The filter door of an oil-mist collector closes on an opening 602 mm wide and 801 mm high, with 6 mm corners, in a 2 mm steel wall. Design the raised rim on the wall that the door seals against: the shut door's inner face is 23 mm from the wall and carries foam 10 mm thick and 20 mm wide, centred on a rectangle of 606 x 805 mm, which the rim must squeeze to 7 mm all round. Filters 594 mm wide slide out through the opening, a tube on the door's hinge edge passes 12.5 mm outside it, oil runs down to the sill, and suction of 2.3 kPa pulls the door on with up to 1.1 kN; the yearly need is 240.

The rim's height follows from the gap: 23 mm less 7 mm of squeezed foam leaves 16 mm. Flat bar of 16 x 4 mm in mild steel gives that height directly. It is bent four times the easy way and closed by a single butt weld, which sits at the top, away from the oil on the sill.

The inside measures 602 x 801 mm with 6 mm corners, flush with the opening, so a filter has no step to catch on. The 4 mm edge runs along the middle of the 20 mm foam. That leaves 8 mm on each side for a door that hangs a little out of place, and 8.5 mm to the tube on the hinge edge.

Strength is not the limit: 1.1 kN over a 2.8 m edge is 0.4 N/mm. Standing on edge, the bar also stiffens the thin wall where it is cut away.

The part in CadQuery (millimetres):

```python
"""Upper door frame."""

import cadquery as cq

MITRE_GAP = 0.1
OPENING_W = {"upper": 602, "lower": 598}
DOOR_LAP = 25
DOOR_Z = {"upper": (765, 1616), "lower": (441, 746)}
DOOR_H = {level: top - foot for level, (foot, top) in DOOR_Z.items()}
OPENING_H = {level: h - 2 * DOOR_LAP for level, h in DOOR_H.items()}
OPENING_R, FRAME_T, FRAME_H = 6, 4, 16  # raised sealing frame


level = "upper"

x, y, r = OPENING_W[level] / 2 + FRAME_T, OPENING_H[level] / 2 + FRAME_T, OPENING_R

opening = (
    cq.Workplane("XY")
    .rect(OPENING_W[level], OPENING_H[level])
    .extrude(FRAME_H)
    .edges("|Z")
    .fillet(r)
)
gap = (
    cq.Workplane("XY")
    .center(0, y - FRAME_T / 2)
    .rect(2 * MITRE_GAP, 2 * FRAME_T)
    .extrude(FRAME_H)
)
piece = (
    cq.Workplane("XY")
    .rect(2 * x, 2 * y)
    .extrude(FRAME_H)
    .edges("|Z")
    .fillet(r + FRAME_T)
    .cut(opening)
    .cut(gap)
)

result = piece
```
